Left half of the cover over an exercise bike's head, where fork, handlebar tube and brake meet.

Datum O on the middle plane; x forward, y up, z right, so this half lies at negative z.
- Head tube, 60 deep x 30 wide: axis through (43, 0), leaning back 16.5 degrees. A 22 mm boss at (7, 121) points forward, square to it, and ends 46 from the axis.
- Fork leg: outer face at z = -67.5, with a 4.2 mm tapping screw at (42, 15).
- Right half: meets at z = 0. The front seam runs (80, 0), (85, 31), (58, 107); the rear is at x = -78. Its wall is 2.5. Its screw bosses at (-64, 45) and (-26, 69) start 12 mm beyond the seam and take 4.2 x 16 screws from the left. Its own tongue, 1.4 thick, at (80, 46), runs 5 mm past the seam and bears inside this half's front wall.
- Brake lever, 37 wide, swings through the top.
- The front seam must stay aligned.
- Knocks, sweat. 3,000 a year.

A faceted shell with this many openings suits injection moulding. I choose PP, which sweat does not harm, with a 2.5 mm wall and draft on its sides.

The flank stands 72 mm out, so its inside clears the fork leg by 2 mm. A 9 mm pad bridges that gap at the leg screw, and tightening it does not pull the wall in.

Two wells, 13 mm wide at the bottom, reach 12 mm across the seam to the right half's bosses, so the short screws are enough and their heads are sunk. In front, a tongue 1.4 thick runs 5 mm past the seam and bears inside the other wall. The right half's tongue does the same inside this one, and together they keep the edges level.

The top opening reaches 21 mm from the middle, 2.5 clear of the lever. The collar round the head tube ends 45 mm ahead of its axis, and the boss shows 1 mm through a 23 mm hole.

The model, in FreeCAD:

```python
"""Left shroud."""

import FreeCAD as App
import Part
from FreeCAD import Vector
from math import cos, degrees, radians, sin, tan

X, Y, Z = Vector(1, 0, 0), Vector(0, 1, 0), Vector(0, 0, 1)
RIGHT = App.Rotation(X, 90)
MAIN = (60, 30)
LEG = (50, 25)
PLASTIC, DRAFT = 2.5, 1.5  # moulded wall and draft
CLEAR = 4.5
FLOOR_GAP = 20
BRACKET_T = 3
DECK = FLOOR_GAP + MAIN[1] + BRACKET_T
HEAD_LEAN = 16.5
HEAD = App.Placement(Vector(931, 0, DECK), App.Rotation(Y, -HEAD_LEAN))
HEAD_TOP = 755
LEG_Y = 55
LEG_FACE = LEG_Y + LEG[1] / 2
PIN_DOWN = 37
BOSS_D = 22
WELL_D = 13
SHROUD = App.Placement(Vector(720, 0, 620), RIGHT)
SHROUD_HALF, SHROUD_TAIL_HALF, SHROUD_CUTAWAY, COLLAR_HALF, COLLAR_FRONT = 72, 32, (-37, -27), 30, 45
SHROUD_FLANK, SHROUD_BLEND = [(35, SHROUD_HALF), (86, 62), (140, 34)], 7
SHROUD_TAIL = [(40, -14), (23, 160), (-7, 124), (-78, 98), (-78, -14)]
BROW, NOSE, CHIN, CHEEK, JAW, EDGE, TEMPLE = (58, 107, 0), (85, 31, 0), (80, 0, 0), (75, 56, 30), (74, 0, SHROUD_HALF), (63, 46, 70), (42, 120, 44)
SHROUD_FACETS = [(BROW, NOSE, CHEEK), (CHEEK, EDGE, TEMPLE), (CHEEK, NOSE, JAW), (NOSE, CHIN, JAW), ((6, 0, SHROUD_HALF), (6, 60, SHROUD_HALF), (-4, 60, 30))]
SHROUD_SCREW = (3, 606)  # on the leg
SHROUD_BOSSES, SHROUD_JOINT, SHROUD_TONGUES = [(-64, 45), (-26, 69)], 12, (0.2, 0.6)  # screws from the left shut the seam, and tongues align it between nose and brow


def taper(d, z0, z1, draft=DRAFT):
    """A cone of diameter d at z0 that narrows toward z1."""
    height = abs(z1 - z0)
    return Part.makeCone(
        d / 2, d / 2 - height * tan(radians(draft)), height, Vector(0, 0, z0), Vector(0, 0, z1 - z0)
    )


def beyond(origin, normal, offset=0):
    """A block that fills the space on the normal's side of a plane."""
    block = Part.makeBox(1000, 1000, 500, Vector(-500, -500, offset))
    block.Placement = App.Placement(origin, App.Rotation(Z, normal))
    return block


def rectangle(x0, x1, y0, y1):
    return [Vector(x0, y0, 0), Vector(x1, y0, 0), Vector(x1, y1, 0), Vector(x0, y1, 0)]


def normals(corners):
    """The inward normals of the two sides that meet at each corner of a counterclockwise outline."""
    sides = [Z.cross(b - a).normalize() for a, b in zip(corners, corners[1:] + corners[:1])]
    return list(zip(sides[-1:] + sides[:-1], sides))


def mitre(corner, m, n, inset):
    """The corner once both its sides, with normals m and n, have moved in by inset."""
    return corner + (m + n) * (inset / (1 + m.dot(n)))


def drafted(corners, height, draft=DRAFT, rounding=None):
    """A block on a counterclockwise outline with sides that lean in by draft.

    Rounding maps corner numbers to radii. Rounded and reentrant corners become cones.
    """
    rounding = rounding or {}
    up = Vector(0, 0, height)
    lean = abs(height) * tan(radians(draft))
    faces, low, high, ends = [], [], [], []
    for i, (corner, (m, n)) in enumerate(zip(corners, normals(corners))):
        radius = rounding.get(i, 0)
        low_arc, high_arc = [], []
        if radius or m.cross(n).z < 0:
            centre = mitre(corner, m, n, radius)
            start, stop = [
                (centre - side * radius, centre - side * (radius - lean) + up) for side in (m, n)
            ]
            turn = (centre, m.cross(n), degrees(m.getAngle(n)))
            faces.append(Part.makeLine(start[0], start[1]).revolve(*turn))
            if radius:
                low_arc = [Part.Vertex(start[0]).revolve(*turn)]
            high_arc = [Part.Vertex(start[1]).revolve(*turn)]
        else:
            start = stop = (corner, mitre(corner, m, n, lean) + up)
        ends.append((start, stop, low_arc, high_arc))
    for (_, a, low_arc, high_arc), (b, _, _, _) in zip(ends, ends[1:] + ends[:1]):
        low += low_arc + [Part.makeLine(a[0], b[0])]
        high += high_arc + [Part.makeLine(a[1], b[1])]
        faces.append(Part.Face(Part.makePolygon([a[0], b[0], b[1], a[1], a[0]])))
    faces += [Part.Face(Part.Wire(low)), Part.Face(Part.Wire(high))]
    return Part.makeSolid(Part.makeShell(faces))


def top_edges(shape):
    """The edges of the highest face, from low to high x."""
    top = max(shape.Faces, key=lambda f: f.CenterOfMass.z)
    return sorted(top.Edges, key=lambda e: e.CenterOfMass.x)


COLLAR = SHROUD.inverse() * HEAD * App.Placement(Vector(0, 0, HEAD_TOP - PIN_DOWN), RIGHT)
SHROUD_SEAT = HEAD * App.Placement(Vector(SHROUD_SCREW[0], -LEG_FACE, SHROUD_SCREW[1]), RIGHT)


def shroud_form(inset):
    """The right half as a solid set in by inset, lying with its seam on z = 0; it runs on past its lower edge."""
    low = SHROUD_TAIL[0][1]
    start, middle, end = [Vector(-70, y, z - inset) for y, z in SHROUD_FLANK]
    flank = Part.Arc(start, middle, end).toShape()
    rest = Part.makePolygon([
        end,
        Vector(-70, end.y, 0),
        Vector(-70, low, 0),
        Vector(-70, low, SHROUD_HALF - inset),
        start,
    ])
    bell = Part.Face(Part.Wire([flank] + rest.Edges)).extrude(Vector(200, 0, 0))
    for corners in SHROUD_FACETS:
        a, b, c = [Vector(*corner) for corner in corners]
        normal = (b - a).cross(c - a)
        bell = bell.cut(beyond(a, normal * normal.z, -inset))
    bell = bell.makeFillet(SHROUD_BLEND - inset, [e for e in bell.Edges if isinstance(e.Curve, Part.Ellipse)])

    side = [Vector(x, y, 0) for x, y in SHROUD_TAIL]
    side = [mitre(corner, m, n, inset) for corner, (m, n) in zip(side, normals(side))]
    tail = drafted(side, SHROUD_TAIL_HALF - inset, rounding={3: 14 - inset})
    tail = tail.makeFillet(7 - inset, top_edges(tail)[:3])

    half = PIN_DOWN - 1 - inset
    collar = drafted(rectangle(0, COLLAR_FRONT - inset, -half, half), COLLAR_HALF - inset)
    collar.Placement = COLLAR
    collar = collar.makeFillet(20 - inset, top_edges(collar)[1:3])
    front = max(collar.Faces, key=lambda f: f.CenterOfMass.x)
    collar = collar.makeFillet(8 - inset, [e for e in front.Edges if e.CenterOfMass.z > 1])
    return bell.fuse(tail).fuse(collar).removeSplitter()


def shroud_tongue(share):
    """A rib behind the front wall, which runs on past the seam and bears inside the other half."""
    along = Vector(*BROW) - Vector(*NOSE)
    seam = App.Placement(Vector(*NOSE) + along * share, App.Rotation(X, along.cross(Z)))
    rib = drafted(rectangle(-9, 9, -0.7, 0.7), SHROUD_HALF, -0.5)
    rib.Placement = seam
    tip = drafted(rectangle(-9, -PLASTIC - 0.2, -0.7, 0.7), -5)
    tip.Placement = seam
    return rib.common(shroud_form(PLASTIC / 2)).fuse(tip)


def shroud_half(tongue):
    shroud = shroud_form(0).cut(shroud_form(PLASTIC)).fuse(shroud_tongue(tongue))
    for x, slope in ((0, 0), SHROUD_CUTAWAY):
        angle = radians(slope)
        shroud = shroud.cut(beyond(Vector(x, 0, 0), Vector(sin(angle), -cos(angle), -tan(radians(1)))))
    # opening for head tube, rod and lever
    right, top = MAIN[0] / 2 + 2, PIN_DOWN + 10
    opening = drafted(rectangle(right - 160, right, top - 85, top), 21)
    opening.Placement = COLLAR
    boss = Part.makeCylinder((BOSS_D + 1) / 2, 2 * COLLAR_FRONT, COLLAR.Base, COLLAR.Rotation.multVec(X))
    seat = (SHROUD.inverse() * SHROUD_SEAT).Base
    return (
        shroud.cut(opening)
        .cut(boss)
        .fuse(Part.makeCylinder(9 / 2, 3, seat))
        .cut(Part.makeCylinder(CLEAR / 2, 400, seat - Vector(0, 0, 200)))
        .removeSplitter()
    )


# wells for the screws, which reach across the seam
shroud = shroud_half(SHROUD_TONGUES[1])
bosses = [Vector(x, y, 0) for x, y in SHROUD_BOSSES]
for boss in bosses:
    shroud = shroud.fuse(taper(WELL_D, -SHROUD_JOINT, SHROUD_TAIL_HALF - 2, -0.6).translated(boss))
for boss in bosses:
    shroud = shroud.cut(taper(WELL_D - 4.2, PLASTIC - SHROUD_JOINT, SHROUD_HALF, -0.6).translated(boss))
    shroud = shroud.cut(Part.makeCylinder(CLEAR / 2, 400, boss - Vector(0, 0, 200)))
shroud = shroud.removeSplitter().mirror(Vector(0, 0, 0), Z)

result = shroud
Part.show(result)
```
